A refrigerant capillary, 2.2 mm outside and 1.0 mm bore, must be joined to a solenoid valve. The valve ends in a brazing stub of 10 mm outside diameter with a socket 8.1 mm in bore and 14 mm deep. We need the piece that fills the difference.

Datum is the stub's mouth. The capillary comes in along the axis and must end 11 mm inside, where no filler can reach its bore. Both joints are silver-brazed by torch and stay shut for life. Pressure reaches 18 bar with R-134a and ester oil inside. 2,000 a year.

This is a small round plug with one hole, so I turn it from 10 mm brass C360 bar. That alloy cuts quickly and takes silver braze.

The spigot is 8 mm in diameter and 8 mm long. In the 8.1 mm socket it leaves 0.05 mm all round, which draws the filler in. A 0.5 mm chamfer helps it enter. A head of 10 mm diameter and 4 mm length stops against the stub's mouth and matches its outside, so the depth needs no gauge.

The hole is 2.3 mm and runs the full 12 mm, again with 0.05 mm round the capillary. The capillary passes right through and ends 3 mm beyond the spigot, clear of the filler.

At 18 bar the plug is pushed with 1.8 × 50 = 90 N. Less the chamfer, the spigot's joint has 188 mm², so it sees about 0.48 MPa.

The part in CadQuery (millimetres):

```python
"""Reducer."""

import cadquery as cq

LINE = (8, 0.8, 16)
CAPILLARY = (2.2, 0.6, 14)
SOCKET, BRAZE_GAP = 8, 0.1
REDUCER_D = 10
REDUCER_HEAD = 4

result = (
    cq.Workplane("XY")
    .workplane(offset=-REDUCER_HEAD)
    .circle(REDUCER_D / 2)
    .extrude(REDUCER_HEAD)
    .faces(">Z")
    .workplane()
    .circle(LINE[0] / 2)
    .extrude(SOCKET)
    .faces(">Z")
    .edges()
    .chamfer(0.5)
    .faces(">Z")
    .workplane()
    .hole(CAPILLARY[0] + BRAZE_GAP)
)
```
